Design the forward length of the deck house for an uncrewed ocean boat; we build two a year. It closes the hull from the foredeck back to a joint with the aft length, 1,175 mm further aft. Take the sheer seam at that joint as datum.

There the section is given: about 805 mm wide at the seam, starboard wall leaning in 1.5 degrees, flat top 416 mm up, and from 70 mm to starboard of the centreline a roof falling to port at 37 degrees. At the foredeck the hull is about 330 mm wide.

The roof carries a flexible solar panel, 855 x 540 mm, that bends one way only. Its junction, 28 mm across, stands out behind it about 140 mm ahead of the joint and 100 mm to port of the centreline. Stringers will support flat faces every 150 mm from inside, so the inside must be true. Breaking seas press with 4.6 kPa, in salt and tropical sun. We cannot laminate.

With no laminating, a curved shell for two boats a year means a formed sheet. I choose ASA, which stands sunlight, and vacuum-form it over a raised tool. The tool then sizes the inside, where the stringers need it true.

The wall is 4.5 mm after forming. At the joint about 805 mm of sheet is drawn to some 1,380 mm, which thins it by about 40%, so the sheet must start at 8 mm at least, and thicker if the first forming measures under 4.5 mm anywhere. Between supports 150 mm apart, 4.6 kPa stresses it to about 3.8 MPa and bends it some 2 mm.

Everything has to lift off the tool. The starboard wall keeps its 1.5 degree lean, the front slopes back at 58 degrees from the level, and all outer edges are rounded to 18 mm.

Forward, the roof curves down on a 5.6 m radius but stays straight down its slope, so the panel lies on it without being bent two ways. The flat top also curves down toward the bow.

The only opening is a 32 mm hole for the panel's junction, drilled in a jig. The lower and aft edges are trimmed to leave a bond line of 0.17 mm.

The model, in CadQuery:

```python
"""Fore deck house.

The origin is on the sheer seam at the transom, 2,385 mm aft of the joint; x runs aft along the seam, y to starboard, z up and square to the seam.
"""

import math
import cadquery as cq

LENGTH = 4000
WALL = 4.5
EDGE = 18  # radius of every outer edge
GLUE = 0.17
DECK_JOINT = -2385
SEAM_Z, SEAM_FALL = 828, 1.3  # the sheer seam at the transom, a lap below the eave, and its fall aft
TOP_Z, TOP_FALL = 1215, 2  # the flat top likewise
NET_X = [500, 1200, 2200, 3100]
NET = (74, (203, 447, 423, 510, 482))  # the sheer: x at the stem, half breadths at NET_X and the transom
TUMBLEHOME, TRANSOM_RAKE = 1.5, 3
ROOF_SLOPE, ROOF_Y, ROOF_CREST, ROOF_KNEE, ROOF_R1, ROOF_R2 = 37.3, -46, -300, -2450, 31000, 5600
CROWN_FROM, CROWN_R = -2350, 7800
FRONT_FOOT, FRONT_SLOPE = 440, 58
PUCK_HOLE = 32
PUCK_OFF = 70
PANEL = (-5, 408)  # skew; place of the junction
PANEL_AT = (8.8, 163)  # degrees along the roof's arc, distance down its slope


def sin(angle):
    return math.sin(math.radians(angle))


def cos(angle):
    return math.cos(math.radians(angle))


def tan(angle):
    return math.tan(math.radians(angle))


def pos(x, y, z):
    return cq.Location(cq.Vector(x, y, z))


def turn_y(angle):
    return cq.Location(cq.Vector(0, 0, 0), cq.Vector(0, 1, 0), angle)


TOP_ON_SEAM = turn_y(-SEAM_FALL) * pos(0, 0, TOP_Z - SEAM_Z) * turn_y(TOP_FALL)
ROOF = TOP_ON_SEAM * cq.Location(
    cq.Plane(origin=(ROOF_CREST, ROOF_Y, 0), xDir=(1, 0, 0), normal=(0, -cos(ROOF_SLOPE), -sin(ROOF_SLOPE)))
)
KNEE_ANGLE = math.degrees(math.asin((ROOF_CREST - ROOF_KNEE) / ROOF_R1))


def faired(lower, upper):
    """The solid between two mirrored Bezier sides, closed flat above, below and aft."""
    port, starboard = (
        [cq.Edge.makeBezier([cq.Vector(x, side * y, z) for x, y, z in row]) for row in (lower, upper)]
        for side in (-1, 1)
    )
    faces = [cq.Face.makeRuledSurface(*side) for side in (port, starboard)]
    for left, right in zip(port, starboard):
        tie = cq.Edge.makeLine(left.endPoint(), right.endPoint())
        faces.append(cq.Face.makeFromWires(cq.Wire.assembleEdges([left, tie, right])))
    stern = [port[0].endPoint(), starboard[0].endPoint(), starboard[1].endPoint(), port[1].endPoint()]
    faces.append(cq.Face.makeFromWires(cq.Wire.makePolygon(stern, close=True)))
    return cq.Solid.makeSolid(cq.Shell.makeShell(faces))


def on_roof(angle, rise=0):
    """A point of the roof's two arcs, `angle` ahead of their crest."""
    x, y, radius = 0, -ROOF_R1, ROOF_R1
    if angle > KNEE_ANGLE:
        x -= sin(KNEE_ANGLE) * (ROOF_R1 - ROOF_R2)
        y += cos(KNEE_ANGLE) * (ROOF_R1 - ROOF_R2)
        radius = ROOF_R2
    return (x - sin(angle) * (radius + rise), y + cos(angle) * (radius + rise))


def plan(z):
    """The sheer's plan, carried up to z."""
    stem, breadths = NET
    rake, lean = z * tan(TRANSOM_RAKE), z * tan(TUMBLEHOME)
    xs = [*[x - LENGTH for x in NET_X], -EDGE - rake]
    return [(stem - LENGTH + rake, 0, z), *[(x, y - lean, z) for x, y in zip(xs, breadths)]]


def deck_core():
    """The deck house with sharp edges: the sheer's plan under the sloping roof, the crowned top and the front."""
    aft_end, fore_end = on_roof(-1, -EDGE), on_roof(20, -EDGE)
    roof = (
        cq.Workplane(cq.Plane(ROOF))
        .workplane(offset=-1500)
        .moveTo(*aft_end)
        .threePointArc(on_roof(0, -EDGE), on_roof(KNEE_ANGLE, -EDGE))
        .threePointArc(on_roof(10, -EDGE), fore_end)
        .lineTo(fore_end[0], -1500)
        .lineTo(aft_end[0], -1500)
        .close()
        .extrude(3000)
    )

    crown_r = CROWN_R - EDGE
    middle, end = [(CROWN_FROM - crown_r * sin(a), -EDGE - crown_r * (1 - cos(a))) for a in (6.5, 13)]
    crown = (
        cq.Workplane(cq.Plane(TOP_ON_SEAM * cq.Location(cq.Plane.named("XZ"))))
        .workplane(offset=-700)
        .moveTo(100, -EDGE)
        .lineTo(CROWN_FROM, -EDGE)
        .threePointArc(middle, end)
        .lineTo(end[0], -700)
        .lineTo(100, -700)
        .close()
        .extrude(1400)
    )

    front = (
        cq.Workplane(
            cq.Plane(
                origin=(FRONT_FOOT - LENGTH, 0, 0),
                xDir=(0, 1, 0),
                normal=(sin(FRONT_SLOPE), 0, -cos(FRONT_SLOPE)),
            )
        )
        .workplane(offset=EDGE)
        .rect(6000, 6000)
        .extrude(6000)
    )

    body = cq.Workplane(obj=faired(plan(-40), plan(500)))
    return body.intersect(roof).intersect(crown).intersect(front).solids().val()


def skin(core, inset=0):
    """The outside of the deck, or the same shape `inset` further in."""
    shells = core.shell([], EDGE - inset).Shells()
    return cq.Workplane(obj=cq.Solid.makeSolid(max(shells, key=lambda shell: shell.Area())))


def panel_place():
    angle, down = PANEL_AT
    return ROOF * cq.Location(
        cq.Plane(origin=(*on_roof(angle), down), xDir=(cos(angle), sin(angle), 0), normal=(-sin(angle), cos(angle), 0))
    )


def junction():
    """The junction's frame on the back of the panel."""
    skew, x = PANEL
    swing = math.degrees(math.asin(x * cos(skew) / ROOF_R2))
    return pos(0, x * sin(skew) + PUCK_OFF, -ROOF_R2) * turn_y(swing) * pos(0, 0, ROOF_R2)


core = deck_core()
fore = cq.Workplane().box(1500, 1400, 800, centered=(False, True, False)).translate((DECK_JOINT - GLUE / 2 - 1500, 0, GLUE))
drill = (
    cq.Workplane(cq.Plane(panel_place() * junction() * pos(0, 0, -2 * WALL)))
    .circle(PUCK_HOLE / 2)
    .extrude(3 * WALL)
)

deck = skin(core).cut(skin(core, WALL)).intersect(fore).cut(drill)

result = deck
```
